- Two side plates of a robot's elbow bracket are joined along their front edge only. This part ties them together at the back.
- Datum: the elbow axis, x forward, z up.
- Plates: inner faces 58 mm apart and parallel. Each has a hole for a sunk M3 × 12 screw at (−17, 36.7), with 4.7 mm of plate under the head.
- Gear housing: Ø54 round the elbow axis, between the plates.
- A Ø7 cable passes between that housing and this part, and is tied to this part with a strap 1 mm thick.
- A motor's underside lies at z 48.8 above.
- Load: the screws' clamping force, up to 2.5 kN, and a few newtons from the cable.
- One per arm, 200 a year, dry indoor air.

A round bar with a thread in each end does this job. I saw it from 7 mm bright aluminium bar, so the outside needs no cutting. Facing both ends to 58 mm sets the gap between the plates.

The diameter sits between two needs. Round an M3 thread, Ø7 leaves 2 mm of wall, and 2.5 kN of clamping puts 2,500 / 21 = 119 MPa on its chamfered end, round the plate's 3.4 mm hole. Toward the gear housing it leaves 40.4 − 27 − 3.5 = 9.9 mm, enough for the 7 mm cable and its 1 mm strap. A thicker bar would eat into that.

The threads are 10.2 mm deep. The M3 × 12 screws reach 7.3 mm into them and cannot bottom before the plates are tight. A 0.4 mm chamfer at each end keeps burrs off the seating faces. The smooth round outside also suits the cable that is strapped to it.

CAD program (FreeCAD, mm):

```python
"""Bracket spacer, built along its own z with its middle at the origin. In the bracket it lies along the elbow axis's direction, y, at x = -17, z = 36.7."""

import FreeCAD as App
import Part
from FreeCAD import Vector

EDGE = 0.4  # broken edges and lead-ins
PITCH = {2: 0.4, 2.5: 0.45, 3: 0.5, 4: 0.7, 6: 1.0}  # ISO coarse
SPACER_THREAD = 10.2
BRACKET_Y, BRACKET_T = 37, 8
BRACKET_IN = BRACKET_Y - BRACKET_T
SPACER_D = 7
SIDES = (-1, 1)


def drill(shape, places, d, depth):
    """A place is a point and the way out of the hole."""
    return shape.cut([Part.makeCylinder(d / 2, depth, point, -way) for point, way in places])


def tap(shape, places, d, depth):
    """A blind thread; its core hole goes two pitches further."""
    shape = drill(shape, places, d, depth)
    return drill(shape, places, d - PITCH[d], depth + 2 * PITCH[d])


d = SPACER_D
length = 2 * BRACKET_IN
thread = 3

rod = Part.makeCylinder(d / 2, length, Vector(0, 0, -length / 2))
rod = rod.makeChamfer(EDGE, [e for e in rod.Edges if isinstance(e.Curve, Part.Circle)])
rod = tap(rod, [(Vector(0, 0, side * length / 2), Vector(0, 0, side)) for side in SIDES], thread, SPACER_THREAD)

result = rod.removeSplitter()
Part.show(result)
```
